- 300 a year: six cross members in the welded frame of a facade robot, all alike.
- Each joins two uprights of 60 × 20 tube whose facing sides are 162 apart. Datum: the middle between them.
- In front lies a 2 mm equipment tray, held by 4.2 tapping screws at 55 to each side.
- At four of the six, an axle block 30 wide and 20 high stands in front of the tray. Two M6 screws at 8 to each side hold it. They come from behind, through the member, in spacers 10 across.
- The axle pushes the block straight back: 28 N at work, and about 400 N when a wheel is knocked against the wall.
- Wet; the frame should be light.

The uprights are 60 × 20 × 2 tube, so the same tube in 6061-T6 gives flush faces to weld and one stock size to saw. The length is the gap, 162 mm.

With the 60 mm side in line with the push, bending is small. Taken as a simple beam, 400 × 162 / 4 = 16,200 N mm, and the section drilled for the screws still has about 3,060 mm³: 5 MPa.

The tray's screws cut into 3.4 mm pilots in the front wall. The axle block's holes are 10.1 mm and run through the full 60 mm, so each spacer carries its screw's clamping from face to face. Between them 5.9 mm of wall remains.

All six get the same holes, though two carry no axle: one drilling jig and no mix-up. They are anodised with the frame.

The part in CadQuery (millimetres):

```python
"""Rung, the cross member. It is drawn on end: z runs along it from the middle between the uprights, x along its height, and the tray's side is at -y."""

import cadquery as cq

SIDES = (-1, 1)  # left, right
HALF_W = 261
WALL = 2.9
SCREW_PILOT = 3.4
TUBE_W, TUBE_H, TUBE_WALL, TUBE_R = 20, 60, 2, 0.5
SHELL_PLAY = 0.1
INSET = WALL + SHELL_PLAY
FRAME_HALF = HALF_W - INSET
SIDE_RAIL_X, INNER_RAIL_X = FRAME_HALF - TUBE_W / 2, 66
RUNG_L = SIDE_RAIL_X - INNER_RAIL_X - TUBE_W
M6_SLEEVE_D = 10  # every bolt through a tube clamps a sleeve
TRAY_SCREW_X = 55
BLOCK_BOLT = 8


def box_tube(w, h, wall, length):
    bore = cq.Workplane("XY").box(w - 2 * wall, h - 2 * wall, length)
    return cq.Workplane("XY").box(w, h, length).edges("|Z").fillet(TUBE_R).cut(bore)


# The pilots take the tray's screws, the through holes an axle block's.
result = (
    box_tube(TUBE_W, TUBE_H, TUBE_WALL, RUNG_L)
    .copyWorkplane(cq.Workplane("XZ", origin=(0, -TUBE_H / 2, 0)))
    .pushPoints([(0, s * TRAY_SCREW_X) for s in SIDES])
    .hole(SCREW_PILOT, 2 * TUBE_WALL)
    .pushPoints([(0, s * BLOCK_BOLT) for s in SIDES])
    .hole(M6_SLEEVE_D + 0.1, TUBE_H + 4)
)
```
